A lid is wanted for the round circuit board at the top of a toy's spinning core. Take the board's upper face as z = 0 and its centre as the origin.

- Tray round the board: outer radius 13.3 mm, inner 12.55 mm, rim at z = 0.9, notched at -y for a light strip 3.3 mm wide whose top lies at z = 0.55. Spin and handling must not pull the strip from its socket.
- Two screws, 1.2 x 5 mm with 2.3 mm heads, at x = ±9.8. They also hold the board; 4 mm must pass below z = 0.
- Charging socket: 7.5 x 2.5 mm, 4.9 mm high, at 7.4 mm radius, -140°, short side radial.
- Button: 3.2 mm stem at (0, 7.9) with a 4.6 mm flange up to z = 2.35, which must stay captive.
- Cage stem: 3.4 mm across, turning on the centre line, down to z = 0.95.

The cage passes overhead at z = 6.5. An infrared receiver sits beneath. 500,000 a year.

Natural PP is translucent enough for the infrared receiver, and a two-plate mould forms the lid. Roof and skirt are 0.75 mm thick, and the top lies at z = 3.45, well under the cage.

Two screw wells reach down to the board and clamp it, so the same screws hold lid and board. Their floors are 1 mm thick, which leaves 4 mm of screw below. Four lugs inside the tray's wall centre the lid.

At -y a tongue 0.7 mm long dips into the tray's notch and pinches the strip by 0.25 mm, so that a pull stops there and not at the socket. A pinch of 0.05 mm would be too little: the lid stands on the board, but the notch belongs to the tray that bears the board from below. A 0.8 mm board that is 10% thick lifts the tongue by 0.08 mm and would leave the strip 0.03 mm loose. With 0.08 mm lost to the board and 0.1 mm to the mouldings, 0.07 mm of the 0.25 mm is still left. The strip is only 0.2 mm thick and hardly squashes, so the lid's edge bends up by the pinch instead, and by up to 0.43 mm on a thin board. The seam opens by as much there.

The openings follow what comes through: 0.3 mm round the charging socket, 4.4 mm for the cage stem, and 3.44 mm for the button. A collar round the button's hole rises 1.4 mm above the roof to guide it, and the roof keeps its flange in.

CAD program (build123d, mm):

```python
"""Board cover. Its z = 0 is the edge of the skirt, 1 mm above the board's upper face."""

from math import radians, tan
from build123d import *

DRAFT = 1
SLOPE = tan(radians(DRAFT))
WALL = 0.75
BOARD_Z = 83
COVER_Z = 84.8
SCREW_HOLE_D = 1.5
COUNTERBORE_D = 2.5
SOCKET_D = 4
SCREW_FLOOR = 1
TRAY_R = 13.3
COVER_HIGH, COVER_CORNER, STEM_HOLE_D = 2.45, 1.2, 4.4
STRIP_PINCH = 0.25  # outlasts a thick board; the lid's edge bends up by it, as the strip hardly squashes
USB_R, USB_ANGLE, BUTTON_AT = 7.4, -140, (0, 7.9)
BUTTON_D = 3.2
BUTTON_GUIDE = 1.4
STRIP_WIDE = 3.3
STRIP_THICK = 0.2
BOARD_THICK = 0.8
BOARD_SCREW_X = 9.8
USB_WIDE = 7.5
USB_THICK = 2.5
FPC_SLOT_Z = 0.35
BOARD_TOP = BOARD_Z + BOARD_THICK
STRIP_Z = BOARD_TOP + FPC_SLOT_Z


def pair(x):
    return Locations((x, 0), (-x, 0))


def around(count, *shapes, start=0):
    """A circular pattern of solids about z."""
    return [shape.rotate(Axis.Z, start + k * 360 / count, transform=True) for k in range(count) for shape in shapes]


def drafted(d, z0, z1, slope=SLOPE):
    """A round post or core pin, d across at z0, that narrows by the draft toward z1."""
    way = 1 if z1 > z0 else -1
    plane = Plane(origin=(0, 0, z0), z_dir=(0, 0, way))
    return Solid.make_cone(d / 2, d / 2 - abs(z1 - z0) * slope, abs(z1 - z0), plane)


def turned(*corners):
    """A body of revolution about z. A corner is (r, z) or (r, z, fillet radius)."""
    with BuildPart() as body:
        with BuildSketch(Plane.XZ) as section:
            Polygon(*[corner[:2] for corner in corners], align=None)
            for r, z, radius in (corner for corner in corners if len(corner) == 3):
                fillet(section.vertices().sort_by_distance((r, z))[0], radius)
        revolve()
    return body.part


def cover_room():
    """The hollow under the cover."""
    roof = COVER_HIGH - WALL
    return turned((0, 0), (TRAY_R - WALL, 0), (TRAY_R - WALL - 0.03, roof, COVER_CORNER - WALL), (0, roof))


foot = BOARD_TOP - COVER_Z
with BuildPart() as cover:
    add(turned((0, 0), (TRAY_R, 0), (TRAY_R - 0.03, COVER_HIGH, COVER_CORNER), (0, COVER_HIGH)))
    add(cover_room(), mode=Mode.SUBTRACT)
    # Four lugs centre it in the tray
    with BuildSketch(Plane.XZ):
        outer, inner = TRAY_R - WALL - 0.08, TRAY_R - 2 * WALL - 0.1
        Polygon((inner, COVER_HIGH - 0.4), (inner + 0.05, foot + 0.2), (outer - 0.2, foot + 0.2), (outer, foot + 0.5),
                (outer, 0.1), (outer + 0.2, 0.1), (outer, COVER_HIGH - 0.6), align=None)
    add(around(4, revolve(revolution_arc=14, mode=Mode.PRIVATE), start=38))
    # A tongue pinches the light strip in the tray's notch, so that its socket takes no pull
    with BuildSketch():
        Circle(TRAY_R)
        Circle(TRAY_R - WALL, mode=Mode.SUBTRACT)
        Rectangle(STRIP_WIDE, TRAY_R + 1, align=(Align.CENTER, Align.MAX), mode=Mode.INTERSECT)
    extrude(amount=STRIP_Z + STRIP_THICK - STRIP_PINCH - COVER_Z)
    with Locations(BUTTON_AT):
        add(drafted(BUTTON_D + 2 * WALL + 0.3, COVER_HIGH, COVER_HIGH + BUTTON_GUIDE))
    # Screw wells, which clamp the board
    with pair(BOARD_SCREW_X):
        add(drafted(SOCKET_D, COVER_HIGH - 0.3, foot))
        add(drafted(COUNTERBORE_D + 0.05, COVER_HIGH, foot + SCREW_FLOOR), mode=Mode.SUBTRACT)
        Cylinder(SCREW_HOLE_D / 2, 2 * COVER_HIGH, mode=Mode.SUBTRACT)
    with BuildSketch(Plane.XY.offset(COVER_HIGH - WALL)):
        Circle(STEM_HOLE_D / 2)
        with PolarLocations(USB_R, 1, USB_ANGLE):
            RectangleRounded(USB_THICK + 0.6, USB_WIDE + 0.6, 0.6)
        with Locations(BUTTON_AT):
            Circle(BUTTON_D / 2 + 0.12)
    extrude(amount=WALL + BUTTON_GUIDE, mode=Mode.SUBTRACT)

result = cover.part
```
